A touch screen stands on the flat roof of a hospital robot, tilted 45° for standing staff; this is the rear housing and its stand in one. Datum: the centre of the console's front face, 102 mm above the roof. The front bezel is 378 x 216 mm with R28 corners and ends 18 mm behind that face; 3.5 x 13 tapping screws enter it from behind, 171 mm to each side and 86 mm up and down the slope. The screen's case reaches 24 mm back, and its plugs need 12 mm more. Through the roof come four M5 screws, 60 mm to each side, 62 mm behind the datum and 6 mm in front of it, and a cable through a 16 mm hole 58 mm behind. The screws end in two tapped steel strips, 84 x 20 x 4 mm, bonded to the stand's floor inside, one on each side. Screen and badge reader weigh about 1 kg. It is touched and wiped all day. Yearly need: 200.

A housing, four screw bosses and a wedge-shaped stand in one closed, wipeable piece call for moulding, and this one is small enough for a mould to pay. I use ABS with a 3 mm wall.

The housing goes 22 mm back from the seam, which leaves 13 mm behind the screen's case for plugs. Its rear edge has R13 for a reason: a sharp lower edge would dip 2 mm into the roof, while the rounded one clears it by 3.

The foot starts 260 x 90 mm on the housing and is cut off at 45° by the roof. It is hollow and open to the housing, so the cable runs up inside. The root has R1.5 and the sole's edge R3.5.

Bosses 12.5 mm across have 8 mm wells that sink the screw heads and leave 4 mm under them. The holes in the sole lie at 45° to the mould's opening, so they are drilled afterwards, which saves slides.

The part in FreeCAD (millimetres):

```python
"""Console back. The origin is the centre of the console's front face; x runs across the screen, y up the slope and z out of the screen.

CABINET_TOP, CONSOLE_AT, CONSOLE_PORT, CONSOLE_SCREWS and the nut strips are in the robot's level axes: x toward the user, y across the screen and z up from the floor.
"""

import math
import FreeCAD as App
import Part
from FreeCAD import Vector

DRAFT = 1.5
LEAN = math.tan(math.radians(DRAFT))
MOULD_LEAN = 0.01  # draft of the bosses and their wells, 0.6 degrees
SHELL = 3  # wall
ROOT_R = SHELL / 2  # root of the foot, and the edge of its floor inside
LOOM_HOLE = 16
CABINET_TOP = 1277
CONSOLE_L, CONSOLE_H, CONSOLE_R, CONSOLE_TILT, CONSOLE_AT = 378, 216, 28, 45, (174, 1379)
BEZEL_T, CONSOLE_BACK_T, CONSOLE_EDGE = 18, 22, 13
FOOT, FOOT_V, FOOT_EDGE = (260, 90), -48, 3.5
NUT_STRIP_AT = [(146, -60), (146, 60)]
NUT_STRIP_HOLES = [(-34, 0), (34, 0)]
CONSOLE_SCREWS = [(x + u, y + v) for u, v in NUT_STRIP_HOLES for x, y in NUT_STRIP_AT]
BEZEL_SCREWS = [(u, v) for u in (-171, 171) for v in (-86, 86)]
CONSOLE_PORT = (116, 0)
CLEAR = {3: 3.4, 4: 4.5, 5: 5.5, 6: 6.6, 8: 9, 10: 11}  # clearance holes
UP = Vector(0, 0, 1)
AFT = Vector(0, 1, 0)

TILT = math.radians(CONSOLE_TILT)
CONSOLE = App.Placement(
    Vector(CONSOLE_AT[0], 0, CONSOLE_AT[1]),
    App.Rotation(AFT, Vector(-math.cos(TILT), 0, math.sin(TILT)), Vector(math.sin(TILT), 0, math.cos(TILT)), "ZXY"),
)
LEVEL = CONSOLE.inverse()  # the robot's level axes, seen from the console
LEVEL_UP = LEVEL.Rotation.multVec(UP)


def rounded_rectangle(length, width, r, at, z):
    """A rectangle with round corners, centred on at, at height z."""
    x, y = length / 2 - r, width / 2 - r
    corners = [(x, y, 0), (-x, y, 90), (-x, -y, 180), (x, -y, 270)]
    arcs = [Part.makeCircle(r, Vector(at[0] + u, at[1] + v, z), UP, a, a + 90) for u, v, a in corners]
    edges = []
    for i, arc in enumerate(arcs):
        following = arcs[(i + 1) % 4]
        edges += [arc, Part.makeLine(arc.Vertexes[-1].Point, following.Vertexes[0].Point)]
    return Part.Wire(edges)


def pan(size, r, z0, z1, wall=0, at=(0, 0)):
    """A drafted box with round corners, from its mouth z0 down to its outer face z1."""
    wires = []
    for z in (z0, z1 + wall):
        inset = wall + abs(z - z0) * LEAN
        wires.append(rounded_rectangle(size[0] - 2 * inset, size[1] - 2 * inset, r - inset, at, z))
    return Part.makeLoft(wires, True, True)


def console_half(z0, z1, wall=0):
    """Half of the housing from the seam z0 to its outer face z1."""
    body = pan((CONSOLE_L, CONSOLE_H), CONSOLE_R, z0, z1, wall)
    edges = [e for e in body.Edges if abs(e.CenterOfMass.z - (z1 + wall)) < 0.01]
    return body.makeFillet(CONSOLE_EDGE - wall, edges)


CONSOLE_DEEP, BOSS_FLOOR = BEZEL_T + CONSOLE_BACK_T, 4


def console_foot(wall=0):
    """The wedge between the housing and the roof."""
    body = pan(FOOT, 12, (2 * SHELL if wall else 1) - CONSOLE_DEEP, -CONSOLE_H, wall, (0, FOOT_V))
    below = Part.makeBox(1000, 1000, 500, Vector(-500, -500, CABINET_TOP + wall - 500))
    body = body.cut(below.transformed(LEVEL.toMatrix()))
    sole = min(body.Faces, key=lambda f: f.CenterOfMass.dot(LEVEL_UP))
    return body.makeFillet(ROOT_R if wall else FOOT_EDGE, sole.Edges)


def roof_hole(point, d):
    """A round hole from the roof up through the floor of the foot."""
    return Part.makeCylinder(d / 2, 5, LEVEL.multVec(Vector(*point, CABINET_TOP)), LEVEL_UP)


def drafted(point, z, d, depth):
    """A moulded hole or boss: d across at height z, and narrowing upward."""
    return Part.makeCone(d / 2, d / 2 - depth * MOULD_LEAN, depth, Vector(*point, z), UP)


part = console_half(-BEZEL_T, -CONSOLE_DEEP).fuse(console_foot()).removeSplitter()
root = [
    e
    for e in part.Edges
    if abs(e.CenterOfMass.z + CONSOLE_DEEP) < 0.001
    and abs(e.CenterOfMass.x) < FOOT[0] / 2 + 1
    and abs(e.CenterOfMass.y - FOOT_V) < FOOT[1] / 2 + 1
]
part = part.makeFillet(ROOT_R, root)
part = part.cut(console_half(-BEZEL_T, -CONSOLE_DEEP, SHELL))
part = part.cut(console_foot(SHELL))
part = part.cut([roof_hole(p, CLEAR[5]) for p in CONSOLE_SCREWS] + [roof_hole(CONSOLE_PORT, LOOM_HOLE)])
part = part.fuse([drafted(p, 2 - CONSOLE_DEEP, 12.5, CONSOLE_BACK_T - 2) for p in BEZEL_SCREWS]).removeSplitter()
part = part.cut([Part.makeCylinder(2, 2000, Vector(*p, -1000)) for p in BEZEL_SCREWS])
part = part.cut([drafted(p, -CONSOLE_DEEP, 8, CONSOLE_BACK_T - BOSS_FLOOR) for p in BEZEL_SCREWS])

result = part.removeSplitter()
Part.show(result)
```
